A carriage drives itself along a bridge by a pinion on a gear rack. The rack lies on its side, and this part supports it on the bridge's tube. Measure y from the rack's back, positive toward its teeth.

- The rack is 2,375 mm long, in three equal lengths end to end, and its underside is 25 mm above the tube.
- Its 18 M8 screws are at y = 9, 132 mm apart.
- The pinion's tips reach in to y = 23 and hang 1.5 mm below the rack.
- Guide blocks pass at y = -24, up to 42 mm above the tube.
- The tube's edge is at y = 19, with a 16 mm corner radius.
- Peak thrust is 5.9 kN along the rack and 2.2 kN away from the pinion.
- The welded tube is straight within 2.5 mm.
- 40 a year.

The space between blocks and pinion sets the width. A 38.1 mm bar from y = -18 to y = 20 leaves 6 mm to the blocks and 3 mm to the pinion's tips, which would otherwise cut into it because they hang below the rack.

The screw line then lies 8 mm off the bar's middle, 11 mm from the edge on the tooth side. The bar also reaches back over the tube's flat, where it can be welded; the front part stands over the rounded corner.

S235 flat bar of 28.6 mm is welded on, then milled to 25 mm in the same set-up as the rail seats, so rack and rails run parallel in height. Sideways the seat doesn't locate the rack, whose 9 mm holes let it shift 0.5 mm either way on its screws: it is set parallel to the rail with a dial before they are tightened. The 18 threads go through the full height. They are drilled and tapped after welding, in the milling set-up: in a bar drilled before, their line could bow with the tube by up to 2.5 mm, more than the rack's holes can take up. At peak thrust each screw has to hold about 1 kN if the six in one rack length share it.

CAD program (CadQuery, mm):

```python
"""Y rack seat. Here y = 0 is the bar's middle, 1 mm from the rack's back toward its teeth, and z = 0 is the tube's top."""

import cadquery as cq
from math import pi

INCH = 25.4
GRIND = 0.4


def row(count, pitch, middle=0):
    return [middle + (k - (count - 1) / 2) * pitch for k in range(count)]


Y_RACK = dict(module=3, lengths=3, teeth=84, screws=6)


def rack_length(rack):
    return rack["teeth"] * pi * rack["module"]


def run_length(rack):
    return rack["lengths"] * rack_length(rack)


def rack_screws(rack):
    """Along lengths laid end to end, from the middle of the run."""
    return row(rack["lengths"] * rack["screws"], rack_length(rack) / rack["screws"])


Y_RACK_SEAT_W = 1.5 * INCH
Y_RACK_SEAT_H = INCH - GRIND
Y_RACK_SEAT_HOLE = 8

Y_RACK_SEAT_HOLES = [(x, Y_RACK_SEAT_HOLE) for x in rack_screws(Y_RACK)]


def make_y_rack_seat():
    return (
        cq.Workplane("XY")
        .box(run_length(Y_RACK), Y_RACK_SEAT_W, Y_RACK_SEAT_H, centered=(True, True, False))
        .faces(">Z")
        .workplane(origin=(0, 0, 0))
        .pushPoints(Y_RACK_SEAT_HOLES)
        .hole(8)
    )


result = make_y_rack_seat()
```
